One of these stands on each side of a transformer's lower yoke. It grips the yoke, carries the coils and stands on rubber mounts. We need 800 a year.

Datum: the face toward the yoke, at the yoke's middle; x along, to the right as seen from outside, y outward, z up. The yoke is 60 high.

- M8 clamp bolts: x ±184, z 0.
- M8 bolts in 12 mm sleeves, on which the yoke rests: x ±72, z −36.
- Coil blocks: undersides at z 20, x 0 and ±144, from y 6 outward.
- Upright M8 tie rods: x ±226, y 22.
- Mounts: 50 mm square pads with tops at z −60.5, x ±222, y 53; a 22 mm rubber bush centres each.
- Earth strap: M6 bolt along x, at x 256, y 21, z −12, on one clamp only.

Cooling air rises from below between the mounts. Each mount carries 475 N in a jolt. Room: x ±300, y 79. On the clamp without the strap, a gusset stands beside the left foot at x −251, and a conduit bushing above that foot reaches in to y 71.

Shelf, web and feet can all come from one sheet, so the clamp is a channel of 3 mm S235, laser-cut, bent and painted. Contact seats stay bare.

The shelf reaches 40 out under the blocks and takes the tie rods in 9 mm holes. The feet reach 70 and are 80 wide, with 22 mm holes for the bushes. Between them the web is cut away up to the yoke's lower edge, to let air through. Two tongues, 50 wide, are left there for the sleeved bolts, with 6.5 of metal below each hole.

The web just above a foot is the weak place: 475 × 51.5 N mm over 80 × 3² / 6 = 120 mm³ gives 204 MPa, against a yield of 235.

A bent ear at one end takes the strap's bolt in a pressed-in nut. Both clamps have the ear, so there is one part to make.

CAD program (FreeCAD, mm):

```python
"""Lower clamp. Channel with a shelf for the coils and a foot at each end; the origin is on the face toward the yoke, at the yoke's middle, and outward is -y."""

import math

import FreeCAD as App
import Part
from FreeCAD import Vector

SIDES = (-1, 1)
SKIN = 1.5  # thickness of the case's floor, which carries the rails under the mounts
FLOOR_Z = 50  # underside of the case's floor
M8_CLEAR = 9
RAIL_X = 222
RAIL_H = 18
MOUNT_Y = 107
PAD_T = 10
BUSH_D = 22
RAIL_TOP = FLOOR_Z + SKIN + RAIL_H
CORE_Z = 110
LIMB_W = 60
STACK = 105
LIMB_PITCH = 144
LOWER_YOKE_Z = CORE_Z + LIMB_W / 2
CLAMP_T, CLAMP_L, CLAMP_FLANGE = 3, 494, 40  # the thickness is also the inside bend radius
CLAMP_IN = 20  # from the yoke's middle to the edge that faces the coils
CLAMP_FOOT_W, CLAMP_FOOT_L, CLAMP_ARCH_R = 80, 70, 6
EAR_X, EAR_Y, EAR_L, EAR_W = 256, 21, 34, 24  # the lower clamp's ear for the bonding strap
BOARD_T = 1.5
END_BOLT_X = 184
CARRIER_X, TONGUE_W, TONGUE_H = LIMB_PITCH / 2, 50, 17  # the core stands on two sleeved bolts, in tongues of the lower clamps
SLEEVE_D = 12
LOWER_BOLTS = [(s * x, z) for x, z in ((CARRIER_X, -(LIMB_W + SLEEVE_D) / 2), (END_BOLT_X, 0)) for s in SIDES]
ROD_X = 226
ROD_Y = 76
CLAMP_Y = STACK / 2 + BOARD_T  # inner face of the webs
CLAMP_FOOT_Z = RAIL_TOP + PAD_T
STRAP_Z = 128
CLINCH_HOLE = 8.7


def bent(middle, width, t, r):
    """Sheet, t thick, bent square at inside radius r along the corners of its middle line, and extruded by the vector width."""
    normal = Vector(width).normalize()
    ways = [(b - a).normalize() for a, b in zip(middle, middle[1:])]
    left, right = [], []
    for point, a, b in zip(middle, ways[:1] + ways, ways + ways[-1:]):
        across = normal.cross(a + b) * (t / 2 / (1 + a.dot(b)))
        turn = a.cross(b).dot(normal)
        bend = abs(turn) > 1e-6
        left.append((point + across, r + t * (turn < 0) if bend else 0))
        right.append((point - across, r + t * (turn > 0) if bend else 0))
    corners = right + left[::-1]
    edges, ends = [], []
    for i, (corner, radius) in enumerate(corners):
        a = (corners[i - 1][0] - corner).normalize()
        b = (corners[(i + 1) % len(corners)][0] - corner).normalize()
        start, end = corner + a * radius, corner + b * radius
        if radius:
            halfway = corner + (a + b) * (radius * (1 - math.sqrt(0.5)))
            edges.append(Part.Arc(start, halfway, end).toShape())
        ends.append((start, end))
    for (_, a), (b, _) in zip(ends, ends[1:] + ends[:1]):
        edges.append(Part.LineSegment(a, b).toShape())
    section = Part.Face(Part.Wire(Part.sortEdges(edges)[0]))
    return section.extrude(width)


def rounded_block(x, z, w, h):
    """Block as deep as the feet, centred on x, with its low side at z and its edges along y rounded."""
    block = Part.makeBox(w, CLAMP_FOOT_L, h, Vector(x - w / 2, -CLAMP_FOOT_L, z))
    return block.makeFillet(CLAMP_ARCH_R, [e for e in block.Edges if e.BoundBox.YLength > CLAMP_FOOT_L / 2])


def clamp_holes(bolts):
    return [Part.makeCylinder(M8_CLEAR / 2, CLAMP_T, Vector(x, 0, z), Vector(0, -1, 0)) for x, z in bolts]


m, foot, ear_z = CLAMP_T / 2, CLAMP_FOOT_Z - LOWER_YOKE_Z, STRAP_Z - LOWER_YOKE_Z
middle = [(-CLAMP_FLANGE, CLAMP_IN - m), (-m, CLAMP_IN - m), (-m, foot + m), (-CLAMP_FOOT_L, foot + m)]
clamp = bent([Vector(-CLAMP_L / 2, y, z) for y, z in middle], Vector(CLAMP_L, 0, 0), CLAMP_T, CLAMP_T)

# air passes between the feet
arch = rounded_block(0, -LIMB_W / 2 - LIMB_W, CLAMP_L - 2 * CLAMP_FOOT_W, LIMB_W)
for s in SIDES:
    arch = arch.cut(rounded_block(s * CARRIER_X, -LIMB_W / 2 - TONGUE_H, TONGUE_W, 2 * TONGUE_H))
clamp = clamp.cut(arch)

holes = clamp_holes(LOWER_BOLTS)
for s in SIDES:
    holes.append(Part.makeCylinder(M8_CLEAR / 2, CLAMP_T, Vector(s * ROD_X, CLAMP_Y - ROD_Y, CLAMP_IN - CLAMP_T)))
    holes.append(Part.makeCylinder(BUSH_D / 2, CLAMP_T, Vector(s * RAIL_X, CLAMP_Y - MOUNT_Y, foot)))
clamp = clamp.cut(holes)

ear_middle = [(ROD_X, -m), (EAR_X - m, -m), (EAR_X - m, -EAR_L)]
ear = bent([Vector(x, y, ear_z - EAR_W / 2) for x, y in ear_middle], Vector(0, 0, EAR_W), CLAMP_T, CLAMP_T)
ear = ear.cut(Part.makeCylinder(CLINCH_HOLE / 2, CLAMP_T, Vector(EAR_X, -EAR_Y, ear_z), Vector(-1, 0, 0)))

result = clamp.fuse(ear).removeSplitter()
Part.show(result)
```
